In a centrifuge basket, twelve combs stand in cassettes that swing on upright 8 mm rods, evenly spaced on a 469 mm radius. The part wanted here is the rim of the basket's upper wheel. It steadies the rods' upper ends, and the rods are dropped in through it from above and screwed in below. Twelve spokes, 25 x 6 mm, end at it midway between the rods. There it also holds the tops of twelve folded sheets, which reach out to 477 mm. Frames are lifted past it anywhere inside 461.5 mm, and the drum wall is at 500 mm. At full speed each rod pulls outwards with about 110 N and each sheet with 430 N. Honey and hot water run over everything. One per machine, 120 a year.

Cutting a ring almost a metre across from sheet would waste its whole middle. Flat bar of stainless 304, 20 x 6 mm, is rolled the hard way and butt welded instead, and electropolished with the basket.

The bore is 925 mm, so the inner edge at 462.5 mm stays just behind the frames' path. The 20 mm of width then lies mostly outside the rods. It covers the sheets' ends, for welding, and still leaves 17.5 mm to the drum wall.

The loads add up to a hoop tension of 12 x 540 N / 2π, about 1,030 N. At a rod hole 71 mm² of section is left, so that is under 15 MPa. Six millimetres matches the spokes, and the joints are flush.

The twelve holes are 8.1 mm, a sliding fit for the rods. They are drilled after the basket has been welded, since welding would pull them out of line with the threads below.

The model, in FreeCAD:

```python
"""Upper ring."""

import math

import FreeCAD as App
import Part
from FreeCAD import Vector

COUNT = 12
PIVOT_R = 469
WHEEL_T = 6
RING_IN = PIVOT_R - 6.5
RING_W = 20
ROD_HOLE = 8.1

ring = Part.makeCylinder(RING_IN + RING_W, WHEEL_T).cut(
    Part.makeCylinder(RING_IN, WHEEL_T)
)

holes = []
for i in range(COUNT):
    angle = 2 * math.pi * i / COUNT
    center = Vector(PIVOT_R * math.cos(angle), PIVOT_R * math.sin(angle), 0)
    holes.append(Part.makeCylinder(ROD_HOLE / 2, WHEEL_T, center))

result = ring.cut(holes)
Part.show(result)
```
